- Stiffener across the underside of a water tank's floor. The same part serves in three places in a row: between two lengthwise tubes, and from each of them out to the tank's side.
- Lengthwise tubes: 100 mm high, with 656 mm between them. From either one to the tank's side edge is 657 mm.
- Floor: a 6 mm plate, whose underside is 155 mm above the ground.
- Legs: solid blocks, 60 mm high, touch the outer bearers over the first 120 mm from the tube.
- Load on an outer bearer: a bed leg presses down 492 mm from the tube with about 4 kN. Water 0.69 m deep over a 1.14 m strip adds 7.7 kN/m.
- Water and garnet lie on the ground below.
- Quantity: 360 a year.

The outer places decide the section, because there the bearer reaches out past its leg. I use S235 box tube, 100 mm wide, 60 mm high and 5 mm thick, welded under the floor and painted with the tank.

Suppose the tank's side wall gives no help. The bed leg then acts 372 mm beyond the block, and the water over 0.54 m: 4 x 0.372 + 7.7 x 0.54² / 2 = 2.6 kN·m. On about 27,600 mm³, which allows for the tube's round corners, that is 94 N/mm², well under half the yield of S235.

The 60 mm height equals the legs', so the two can be welded over their full height, and it fits beside the 100 mm tubes. The 100 mm width gives the thin floor a broad rest.

Sawn to 656 mm, one length fills the middle gap and also ends within 1 mm of the tank's edge. That saves a second part. Cut edges are broken 0.3 mm.

The part in CadQuery (millimetres):

```python
"""Floor bearer."""

import cadquery as cq

EDGE_BREAK = 0.3  # filed by hand on the cut edges of sheets, weldments and castings that are too large to tumble
FORK_X = 418
FORK_W = 180
BEARER_W, BEARER_H, BEARER_T = 100, 60, 5
BEARER_L = 2 * FORK_X - FORK_W


def box_tube(w, h, wall, length):
    outside = cq.Workplane("XY").box(length, w, h).edges("|X").fillet(1.5 * wall)
    inside = cq.Workplane("XY").box(length, w - 2 * wall, h - 2 * wall).edges("|X").fillet(0.5 * wall)
    return outside.cut(inside)


result = (
    box_tube(BEARER_W, BEARER_H, BEARER_T, BEARER_L)
    .faces("<X or >X")
    .edges()
    .chamfer(EDGE_BREAK)
)
```
